A benchtop spectrophotometer turns its grating and its filters with two small steppers. This part passes each motor's motion to a toothed wheel.

- **Shaft:** 5 mm across, with a flat that leaves 4.5, from 4 to 18 above the motor's face. Below that it is round.
- **Wheels:** moulded, module 0.5, 20° involute, teeth thinned by 0.09. Their faces lie 8 to 11 above the motor's face.
- **Grating drive:** 216 teeth, axis 58.6 away, 12:1.
- **Filter drive:** 180 teeth, axis 49.6 away, 10:1.
- **Accuracy:** an error of 0.05 at the grating's teeth shifts the wavelength by 1.4 nm. The whole instrument is allowed 2 nm.
- **Load:** a spring keeps the grating's teeth on one flank with up to 0.5 N.
- **Surroundings:** dry, inside a closed case, in rooms of 5 to 40 °C.
- **Number:** 4,000 a year, two in each instrument.

Both ratios give the same pinion: 216/12 and 180/10 are 18 teeth. That is just above the 17 or so at which 20° teeth become undercut. The root is 7.75 mm across, which leaves 1.36 of brass over the round of the bore.

Accuracy decides how it is made. The teeth are hobbed on the finished bore, so they run true to the shaft, and C360 cuts cleanly at this size. The bore is a D of 5.03. Its play lets the pinion sit 0.015 off centre, which costs 1.4 × 0.015/0.05 = 0.4 nm. It is bonded on, and the flat carries the torque.

It stands on the shoulder where the flat begins, 4 above the motor. At 8 long it ends at 12, 1 past the wheel's face.

The teeth are thinned by 0.09, as the wheels' are, and the axes stand 0.1 wider than the pitch circles need. A moulded wheel that runs out slightly therefore doesn't bind, and on the grating the spring takes up the play.

The model, in CadQuery:

```python
"""Pinion."""

import cadquery as cq
from math import acos, cos, degrees, radians, sin, sqrt, tan

MODULE = 0.5
PINION = 18
BACKLASH = 0.18
SHAFT = 5
PINION_W = 8
PINION_BORE = SHAFT + 0.03


def polar(r, angle):
    return (r * cos(radians(angle)), r * sin(radians(angle)))


def gear(count):
    """Outline with involute teeth, 20 degrees."""
    pitch = MODULE * count / 2
    base, root, tip = pitch * cos(radians(20)), pitch - 1.25 * MODULE, pitch + MODULE

    def half(r):
        roll = acos(base / max(r, base))
        return 90 / count + degrees(tan(radians(20)) - radians(20) - tan(roll) + roll - BACKLASH / 4 / pitch)

    outline = cq.Workplane("XY").moveTo(*polar(root, -half(root)))
    for k in range(count):
        a = 360 * k / count
        outline = (
            outline.lineTo(*polar(base, a - half(base)))
            .threePointArc(polar(pitch, a - half(pitch)), polar(tip, a - half(tip)))
            .threePointArc(polar(tip, a), polar(tip, a + half(tip)))
            .threePointArc(polar(pitch, a + half(pitch)), polar(base, a + half(base)))
            .lineTo(*polar(root, a + half(root)))
            .threePointArc(polar(root, a + 180 / count), polar(root, a + 360 / count - half(root)))
        )
    return outline.close()


def shaft_section(d):
    flat = d / 2 - 0.5
    y = sqrt((d / 2) ** 2 - flat**2)
    return cq.Workplane("XY").moveTo(flat, -y).lineTo(flat, y).threePointArc((-d / 2, 0), (flat, -y)).close()


result = gear(PINION).extrude(PINION_W).cut(shaft_section(PINION_BORE).extrude(PINION_W))
```
